This part holds a gauge's ceramic sensing stack down in its steel base and carries the main circuit board. Heights are from the base's end face, angles from one common zero.

- Base end face: 32.6 to 42.7 mm across, three tapped M3 holes at radius 18.8 mm, at 110, 250 and 350°.
- Ceramic ring, flush with that face, 25 to 32.4 mm across. It pushes up with at most 540 N.
- M3 × 8 pan-head screws, heads 5.6 × 2.4 mm; at least 4 mm of thread in the base.
- Two board standoffs at radius 15.75 mm, at 135 and 315°, with M3 studs 6 mm long.
- A shield 39.5 mm across hangs down to 7.5 mm.
- The cover's catches pass at 43.1 mm across. They are 24° wide, centred at 30, 150 and 270°. Its ribs, 1.6 mm wide, reach in to radius 20.5 mm at 60, 200 and 300°.
- A five-wire lead passes through the middle.
- The part earths the standoffs to the base. 2,000 a year.

The standoffs decide the thickness. Their 6 mm studs sit right above the ceramic, so the ring is 7 mm thick and they end 1 mm short of it.

The shield ends only 0.5 mm above the ring and passes over the screws, so the heads are sunk in recesses 3 mm deep, open to the edge. The 4 mm left under each head gives an 8 mm screw 4 mm of thread in the base.

Brass C360 turns and taps easily and makes a good earth path. The blank is turned, then milled, drilled and tapped, and tumbled. The threaded holes are countersunk at both ends, so that no burr stands on the face that meets the ceramic.

An outside of 42.8 mm lets the catches pass with 0.3 mm on the diameter. The screw heads stand 0.2 mm out past the ring's edge, but between the catches. Three 4 mm notches clear the ribs. The 14 mm bore passes the lead and still covers the whole ceramic ring.

The part in CadQuery (millimetres):

```python
"""Clamp ring."""

from math import cos, radians, sin
import cadquery as cq

EDGE = 0.2  # broken edges
KEY_ANGLES = (60, 200, 300)
CLAMP_D, CLAMP_T, CLAMP_BORE_D = 42.8, 7, 14  # it also screens the sensing stack from the main board
SCREW_D = 3
SCREW_HOLE_D = 3.2
BOLT_R = 18.8
BOLT_TURN = 50
RECESS_W, RECESS = 6.6, 3  # for the heads
NOTCH_D = 4  # clears the cover's ribs, at KEY_ANGLES
SPACER_R, SPACER_ANGLE = 15.75, 135


def polar(radius, angle):
    return radius * cos(radians(angle)), radius * sin(radians(angle))


SPACERS = [polar(SPACER_R, SPACER_ANGLE + turn) for turn in (0, 180)]
BOLT_ANGLES = [angle + BOLT_TURN for angle in KEY_ANGLES]
BOLTS = [polar(BOLT_R, angle) for angle in BOLT_ANGLES]


def flat_ring(outer, inner, thickness):
    return cq.Workplane("XY").circle(outer / 2).circle(inner / 2).extrude(thickness)


ring = flat_ring(CLAMP_D, CLAMP_BORE_D, CLAMP_T)
for angle in BOLT_ANGLES:
    ring = ring.cut(
        cq.Workplane("XY", origin=(0, 0, CLAMP_T))
        .transformed(rotate=(0, 0, angle))
        .center(CLAMP_D / 2, 0)
        .slot2D(CLAMP_D - 2 * BOLT_R + RECESS_W, RECESS_W)
        .extrude(-RECESS)
    )
ring = (
    ring.faces(">Z").workplane(origin=(0, 0, CLAMP_T))
    .pushPoints(BOLTS).hole(SCREW_HOLE_D)
    .pushPoints(SPACERS).hole(SCREW_D)
)
# no burr stands on either face
ring = ring.faces("<Z or >Z").edges("%CIRCLE").edges(cq.selectors.RadiusNthSelector(0)).chamfer(EDGE)
ring = (
    ring.faces(">Z").workplane(origin=(0, 0, CLAMP_T))
    .pushPoints([polar(CLAMP_D / 2, angle) for angle in KEY_ANGLES])
    .hole(NOTCH_D)
)

result = ring
```
